- Two of these carry a submersible pump between the sides of a stainless steel cradle. 200 a year.
- Datum: the pump's axis, which lies level.
- Pump: 95 mm across, in a 30 mm wide rubber liner that must be held at 100.2 mm outside diameter. This part holds the lower half.
- Cradle sides: 316 sheet 3 mm thick, inner faces 120 mm either side of the axis. Each has a slot 30.4 mm long and 3.44 mm high, centred 3.5 mm below the axis.
- Upper clamp half: flat ears whose undersides are 2 mm above the axis, with M6 screws 75 mm either side.
- Load: the pump weighs 11.5 kg and is heavier aft, so up to 70 N on one of the two, plus jolts when the machine is set down. Thrust and torque are taken elsewhere.
- Always under sea water.

The slots suggest a strip that spans the cradle and is its own tab at both ends. I cut it 30 mm wide from 3.04 mm 316 sheet, the cradle's own steel, so it can be welded there. It is then bent to a half-round between two flat ears.

The half-round has a 50.1 mm inside radius, to hold the liner at its size. The ears bend off it on 4 mm radii. They lie 2 mm from the axis, which leaves 4 mm to the upper half for spacers. Holes of 6.6 mm at ±75 mm take the screws.

The ends reach 126 mm from the axis, 3 mm past the cradle's outer faces, which gives the weld an edge to melt.

Even with the whole 70 N at mid-span, 70 × 240 / 4 over 46 mm³ gives 91 MPa. 316 yields at 205, so jolts of more than twice the weight are covered.

CAD program (OpenSCAD, mm):

```openscad
// Saddle, drawn upside down: x runs along the pump's axis, and z points down from it.

$fn = 192;
eps = 0.01;

MOTOR_D = 95;
SHEET = 3.04;
BEND_R = 4;
CRADLE_Y = 120;
CLAMP_W = 30;
CLAMP_GAP = 4;
CLAMP_BEND_Y = 58;
CLAMP_BOLT_Y = 75;
SADDLE_END = CRADLE_Y + 6;
LINER_T = 3;
LINER_SQUEEZE = 0.4;
CLEAR_M6 = 6.6;  // ISO 273 clearance hole

// The heading of the straight from bend a to bend b.
function heading(a, b) =
    atan2(b.y - a.y, b.x - a.x) - asin((b.z - a.z) / norm([b.x - a.x, b.y - a.y]));

// One side of a strip drawn taut round bends [x, y, radius]: a positive radius turns left, 0 is an end. It is shifted to the right.
function side(bends, shift = 0) =
    let (
        last = len(bends) - 1,
        headings = [for (i = [0 : last - 1]) heading(bends[i], bends[i + 1])]
    )
    [
        for (i = [0 : last])
            let (
                bend = bends[i],
                from = headings[max(i - 1, 0)],
                to = headings[min(i, last - 1)],
                steps = ceil(abs(to - from) / 360 * $fn)
            )
            for (k = [0 : steps])
                let (angle = from + (to - from) * k / max(steps, 1))
                [bend.x, bend.y] + (bend.z + shift) * [sin(angle), -cos(angle)]
    ];

function reversed(points) = [for (i = [len(points) - 1 : -1 : 0]) points[i]];

// The edge-on section of a bent strip.
module strip(bends, thickness) {
    polygon(concat(
        side(bends, thickness / 2),
        reversed(side(bends, -thickness / 2))
    ));
}

function clamp_bends(end) =
    let (
        flat = CLAMP_GAP / 2 + SHEET / 2,
        radius = BEND_R + SHEET / 2,
        bow = MOTOR_D / 2 + LINER_T - LINER_SQUEEZE + SHEET / 2
    )
    [
        [-end, flat, 0],
        [-CLAMP_BEND_Y, flat + radius, radius],
        [0, 0, -bow],
        [CLAMP_BEND_Y, flat + radius, radius],
        [end, flat, 0]
    ];

module clamp(end) {
    difference() {
        rotate([90, 0, 90])
            linear_extrude(CLAMP_W, center = true)
                strip(clamp_bends(end), SHEET);
        for (y = [-CLAMP_BOLT_Y, CLAMP_BOLT_Y])
            translate([0, y, CLAMP_GAP / 2 - eps])
                cylinder(d = CLEAR_M6, h = SHEET + 2 * eps);
    }
}

clamp(SADDLE_END);
```
